Please design the stud that screws into a BT50 tool holder and gives the spindle's gripper something to pull. Heights run from the holder's end face towards the gripper.

Gripper: knob 23 mm, neck 17 mm, both 0 to -0.1; 45 degree pulling face, outer edge at 35; stud ends at 45, where a flat 14 mm ejector strikes. The steel fingers reach down to 16 and have 2.5 mm inner corners. The stud may arrive 2.5 mm off centre.

Holder: end face 40 mm across; counterbore 25 H7, 9 deep, mouth chamfered 1 mm; then M24 x 3 to 45 deep, with at least 20 mm engaged. Knob run-out to the counterbore: 0.1 mm at most.

Pull is 25 kN, 150,000 times; proof load 62.5 kN. A 30 mm open spanner tightens it to 100–150 N m. Expect coolant mist; none passes through. We need 5,000 a year.

The fingers load a narrow cone 150,000 times, while the thread must stay tough. I turn the stud from solid 20MnCr5 bar and case-harden it with the thread masked, then grind the working faces between centres.

The neck's 226 mm² carry 277 MPa at proof load. Its fillets are R2 under the knob, inside the fingers' 2.5 mm corners, and R4 at the collar, ending at 14 mm, below their reach. A 5.5 mm lead-in at 30 degrees takes in 3.2 mm of offset and leaves a 16.6 mm face for the ejector.

The 38 mm collar has two flats that stop 2 mm above its underside, so the seat remains a full ring. At 150 N m, about 31 kN of preload puts 72 MPa on it.

A 25 h7 pilot centres the stud. An undercut beside it lets one wheel grind pilot and seat together, square to each other. Below a 20 mm relief, 23.5 mm of full thread engages.

The part in CadQuery (millimetres):

```python
"""Pull stud."""

import cadquery as cq
from math import radians, tan

TOP_Z = 45
GRIP_Z = 35
KNOB_D = 22.95  # 23, 0 to -0.1
NECK_D = 16.95  # 17, 0 to -0.1
PULL_ANGLE = 45
LEAD_ANGLE = 30
LEAD_L = 5.5
KNOB_FILLET = 2
COLLAR_FILLET = 4
COLLAR_D = 38
COLLAR_H = 10
COLLAR_CHAMFER = 1
ACROSS_FLATS = 29.85  # 30, 0 to -0.3
LEDGE_H = 2
LEDGE_FILLET = 0.5  # against quench cracks
EDGE_BREAK = 0.5
SHANK_L = 40
PILOT_D = 24.99  # 25, 0 to -0.021
PILOT_L = 7.5
THREAD_D = 24
PITCH = 3
THREAD_L = 29
THREAD_ANGLE = 60
ROOT_D = 20.2
ROOT_W = 0.5  # the insert's rounded root is drawn flat
RELIEF_D = 20
RELIEF_ANGLE = 30
RELIEF_FILLET = 1
UNDERCUT_L = 2.5
UNDERCUT_DEPTH = 0.2
UNDERCUT_FILLET = 1.2
UNDERCUT_ANGLE = 15
RECESS_DEPTH = 0.1  # into the seat
RECESS_ANGLE = 8
GUARD_D = 5
GUARD_ANGLE = 120
CENTRE_D = 3.35
CENTRE_ANGLE = 60
CENTRE_DRILL_D = 1.6
CENTRE_DEPTH = 3.4
LEAD_Z = TOP_Z - LEAD_L
TOP_D = KNOB_D - 2 * LEAD_L * tan(radians(LEAD_ANGLE))
NECK_Z = GRIP_Z - (KNOB_D - NECK_D) / 2 / tan(radians(PULL_ANGLE))
THREAD_Z = THREAD_L - SHANK_L
THREAD_CHAMFER = (THREAD_D - RELIEF_D) / 2
RELIEF_RAMP = THREAD_CHAMFER / tan(radians(RELIEF_ANGLE))
UNDERCUT_D = PILOT_D - 2 * UNDERCUT_DEPTH
UNDERCUT_RAMP = UNDERCUT_DEPTH / tan(radians(UNDERCUT_ANGLE))
RECESS_CORNER_Z = RECESS_DEPTH + UNDERCUT_FILLET * (tan(radians(45 + RECESS_ANGLE / 2)) - 1)
RECESS_D = UNDERCUT_D + 2 * RECESS_CORNER_Z / tan(radians(RECESS_ANGLE))
GUARD_DEPTH = (GUARD_D - CENTRE_D) / 2 / tan(radians(GUARD_ANGLE / 2))
CENTRE_SINK_D = CENTRE_D + 2 * GUARD_DEPTH * tan(radians(CENTRE_ANGLE / 2))


def rim(body, diameter, z):
    """The circular edge of that diameter at that height."""
    return body.edges("%CIRCLE").filter(
        lambda e: abs(e.radius() - diameter / 2) < 1e-3 and abs(e.Center().z - z) < 1e-3
    )


def thread_turn():
    """One right-hand turn of the thread's groove, rising from z = 0."""
    depth = THREAD_CHAMFER  # reaches just past the crest
    half = ROOT_W / 2 + depth * tan(radians(THREAD_ANGLE / 2))
    helix = cq.Wire.makeHelix(PITCH, PITCH, ROOT_D / 2)
    return (
        cq.Workplane("XZ", origin=(ROOT_D / 2, 0, 0))
        .polyline([(0, -ROOT_W / 2), (depth, -half), (depth, half), (0, ROOT_W / 2)])
        .close()
        .sweep(cq.Workplane(obj=helix), isFrenet=True)
    )


# Collar
stud = cq.Workplane("XY").circle(COLLAR_D / 2).extrude(COLLAR_H)
stud = rim(stud, COLLAR_D, COLLAR_H).chamfer(COLLAR_CHAMFER)
stud = rim(stud, COLLAR_D, 0).chamfer(EDGE_BREAK)

# Neck, pulling face, knob and lead-in cone
knob = (
    cq.Workplane("XZ")
    .polyline(
        [
            (0, COLLAR_H),
            (NECK_D / 2, COLLAR_H),
            (NECK_D / 2, NECK_Z),
            (KNOB_D / 2, GRIP_Z),
            (KNOB_D / 2, LEAD_Z),
            (TOP_D / 2, TOP_Z),
            (0, TOP_Z),
        ]
    )
    .close()
    .revolve()
)
stud = stud.union(knob)
stud = rim(stud, NECK_D, COLLAR_H).fillet(COLLAR_FILLET)
stud = rim(stud, NECK_D, NECK_Z).fillet(KNOB_FILLET)

# Thread blank, relief and pilot
shank = (
    cq.Workplane("XZ")
    .polyline(
        [
            (0, -SHANK_L),
            (RELIEF_D / 2, -SHANK_L),
            (THREAD_D / 2, THREAD_CHAMFER - SHANK_L),
            (THREAD_D / 2, THREAD_Z - RELIEF_RAMP),
            (RELIEF_D / 2, THREAD_Z),
            (RELIEF_D / 2, -PILOT_L),
            (PILOT_D / 2, -PILOT_L),
            (PILOT_D / 2, 0),
            (0, 0),
        ]
    )
    .close()
    .revolve()
)
stud = stud.union(shank)
stud = rim(stud, PILOT_D, -PILOT_L).chamfer(EDGE_BREAK)
stud = rim(stud, RELIEF_D, -PILOT_L).fillet(RELIEF_FILLET)

# Grinding undercut, let into both pilot and seat
undercut = (
    cq.Workplane("XZ")
    .polyline(
        [
            (PILOT_D / 2, -UNDERCUT_L),
            (RECESS_D / 2, 0),
            (UNDERCUT_D / 2, RECESS_CORNER_Z),
            (UNDERCUT_D / 2, UNDERCUT_RAMP - UNDERCUT_L),
        ]
    )
    .close()
    .revolve()
)
stud = stud.cut(undercut)
stud = rim(stud, UNDERCUT_D, RECESS_CORNER_Z).fillet(UNDERCUT_FILLET)

# Thread groove, from ahead of the tip into the relief
groove = thread_turn().val()
thread = (
    cq.Workplane("XY")
    .pushPoints([(0, 0, z) for z in range(-SHANK_L - PITCH, THREAD_Z, PITCH)])
    .eachpoint(lambda loc: groove.moved(loc))
)
stud = stud.cut(thread)

# Spanner flats: they stop at a ledge, so that the seat stays a full ring
notch_y = (ACROSS_FLATS + COLLAR_H) / 2
notches = (
    cq.Workplane("XY", origin=(0, 0, LEDGE_H))
    .pushPoints([(0, -notch_y), (0, notch_y)])
    .box(COLLAR_D, COLLAR_H, COLLAR_H, centered=(True, True, False))
    .edges("|X")
    .fillet(LEDGE_FILLET)
)
stud = stud.cut(notches)

# Centre holes
knob_end = cq.Workplane("XY", origin=(0, 0, TOP_Z))
thread_end = cq.Workplane("YX", origin=(0, 0, -SHANK_L))
for end in (knob_end, thread_end):
    stud = stud.copyWorkplane(end).cskHole(CENTRE_DRILL_D, CENTRE_SINK_D, CENTRE_ANGLE, CENTRE_DEPTH)
    stud = stud.copyWorkplane(end).cskHole(CENTRE_DRILL_D, GUARD_D, GUARD_ANGLE, CENTRE_DEPTH)

result = stud
```
